- Holds a robot's two charging contacts at its rear and insulates them from the steel frame. 29 V, 15 A.
- Datum: the underside of a 3 mm steel shelf, on the robot's midline, at the line of its two M4 × 16 screws. These come from above, 54 mm either side.
- Contacts: copper, 36 wide, 22 high, 12 thick, centred 26 mm either side and 14 mm down. Their outer faces stand 21 mm behind the screw line.
- Each contact has two M4 threads 12 mm either side of its centre, and one in the centre for a brass hexagon stud, 7 mm across flats and 20 long. The lead is screwed to the stud's inner end.
- Docking may push with 300 N.
- The joint must stay tight when warm. 1,000 a year.

A block of phenolic laminate insulates, stands the warmth and takes threads. It is sawn from bar and drilled in a jig; the shape is too simple to need a mould.

It measures 124 × 18 × 32 mm. The depth of 18, centred on the screws, puts its rear face 9 mm back, and the 12 mm contacts then reach 21. The copper pieces stay 16 mm apart.

Each stud passes through a 9 mm hole without touching, and screws straight onto the copper. The current then never depends on plastic being squeezed, which creeps when warm. The stud stands 2 mm out of the front, so the lug clears the block.

Two M4 threads, 17 deep, take the shelf's screws, which engage 13 mm. A 300 N push 14 mm down, over the 9 mm to the block's edge, pulls each with about 230 N.

The model, in CadQuery:

```python
"""Dock insulator, where it sits in the robot: z counts from the ground and +y points to the rear.
The brief's datum lies at x = 0, y = 371, z = 119."""

import cadquery as cq

CLEAR = {3: 3.4, 4: 4.5, 5: 5.5, 6: 6.6, 8: 9, 10: 11}
SHELF_Z = 122
SHELF_T = 3
DOCK_Y = (362, 380)
DOCK_Z = 105
DOCK_X = 26
DOCK_SCREW_X = 54
DOCK_PAD_SCREWS = 24
TERMINAL_HOLE = 9


def level(z):
    return cq.Workplane("XY", origin=(0, 0, z))


def across(y):
    """A plane at y on which points are (x, z); it faces the nose."""
    return cq.Workplane("XZ", origin=(0, y, 0))


DOCK_HOLES = [(s * DOCK_SCREW_X, sum(DOCK_Y) / 2) for s in (-1, 1)]
DOCK_PAD_HOLES = [(s * DOCK_PAD_SCREWS / 2, 0) for s in (-1, 1)]
DOCK_CONTACT_HOLES = [(s * DOCK_X + x, DOCK_Z) for s in (-1, 1) for x, _ in DOCK_PAD_HOLES]
DOCK_TERMINALS = [(s * DOCK_X, DOCK_Z) for s in (-1, 1)]  # a brass stud in each contact takes the lead, so no insulation lies in the joint
DOCK_L = 2 * DOCK_SCREW_X + 16
DOCK_H = 32
DOCK_TOP = SHELF_Z - SHELF_T
INSULATOR_TAP = 17


def make_dock_insulator():
    depth = DOCK_Y[1] - DOCK_Y[0]
    return (
        level(DOCK_TOP)
        .center(0, sum(DOCK_Y) / 2)
        .box(DOCK_L, depth, DOCK_H, centered=(True, True, False))
        .translate((0, 0, -DOCK_H))
        .copyWorkplane(level(DOCK_TOP))
        .pushPoints(DOCK_HOLES)
        .hole(4, INSULATOR_TAP)
        .copyWorkplane(across(DOCK_Y[0]))
        .pushPoints(DOCK_CONTACT_HOLES)
        .hole(CLEAR[4], depth)
        .copyWorkplane(across(DOCK_Y[0]))
        .pushPoints(DOCK_TERMINALS)
        .hole(TERMINAL_HOLE, depth)
    )


result = make_dock_insulator()
```
